- Keeps a toy's rear axle from sliding sideways through its wooden bearing block.
- Datum: the block's middle plane. The block's faces are at 5 mm on each side, and the hole's mouth there is up to 3.1 mm across.
- The axle is a plain, plated steel wire of 1.9 mm, without grooves or shoulders.
- The collar turns with the axle and may rub on the wood. About 0.5 mm of gap is wanted on each side.
- The nearest wheel begins at 41 mm, so length is free.
- A child slides it along the wire by hand. It must then stay put against sideways knocks of about 5 N.
- One on each side: 100,000 a year.

A plain wire offers nothing to lock against, so the collar has to grip by friction and still slide on by hand. A fully tight bore would make the push depend on every hundredth of a millimetre. Three narrow crush ribs in a 2.0 mm bore, down to 1.8 mm, are 0.1 mm tight on the wire and yield easily. I estimate a push of 16 N, still to be tested, against knocks of 5 N.

HDPE is tough enough for the ribs to deform without cracking, and it slides well on wood. The collar is injection moulded.

It is 5.5 mm across, so its flat face bears on wood all round the 3.1 mm mouth, and 3.5 mm long. The bore has a lead-in at each end, and the outer face has a shallow funnel and a rounded rim.

The model, in build123d:

```python
"""Collar. Origin on the axle's centre line, in the flat face toward the block, 5.5 mm from the block's middle plane; z points away from the block."""

from math import radians, tan
from build123d import *

DRAFT = 0.5
LEAD_IN = 0.3
PUSH_BORE, GRIP_D, GRIP_RIBS, GRIP_W, GRIP_LEAD = 2, 1.8, 3, 0.25, 0.4
COLLAR_D = 5.5
COLLAR_L = 3.5
COLLAR_R = 0.5
COLLAR_SINK_D, COLLAR_SINK_H = 3.4, 0.7
FROM_LEFT = (Align.MIN, Align.CENTER)
SLOPE = tan(radians(DRAFT))


def level(z):
    return Plane.XY.offset(z)


def turned(profile):
    """A solid of revolution about z from (radius, z) corners."""
    with BuildPart() as solid:
        with BuildSketch(Plane.XZ):
            with BuildLine():
                Polyline(*profile, close=True)
            make_face()
        revolve(axis=Axis.Z)
    return solid.part


def push_bore(z0, z1):
    """A through hole for the wire, with crush ribs and a lead-in at both ends."""
    with BuildPart() as hole:
        with BuildSketch(level(z0)):
            Circle(PUSH_BORE / 2)
            with PolarLocations(0, GRIP_RIBS):
                Rectangle(PUSH_BORE, GRIP_W, align=FROM_LEFT, mode=Mode.SUBTRACT)
            Circle(GRIP_D / 2)
        extrude(amount=z1 - z0)
        for mouth, inner in ((z0, z0 + GRIP_LEAD), (z1, z1 - GRIP_LEAD)):
            add(turned([(0, mouth), ((PUSH_BORE + LEAD_IN) / 2, mouth), (GRIP_D / 2, inner), (0, inner)]))
    return hole.part


def taper(d, z0, z1):
    """A round body, d across at z1, that widens by the draft toward z0."""
    return turned([(0, z0), (d / 2 + abs(z1 - z0) * SLOPE, z0), (d / 2, z1), (0, z1)])


with BuildPart() as collar:
    add(taper(COLLAR_D, 0, COLLAR_L))
    fillet(collar.edges().sort_by(Axis.Z)[-1], COLLAR_R)
    throat = COLLAR_L - COLLAR_SINK_H
    add(push_bore(0, throat), mode=Mode.SUBTRACT)
    add(turned([(0, throat), ((PUSH_BORE + LEAD_IN) / 2, throat), (COLLAR_SINK_D / 2, COLLAR_L), (0, COLLAR_L)]), mode=Mode.SUBTRACT)

result = collar.part
```
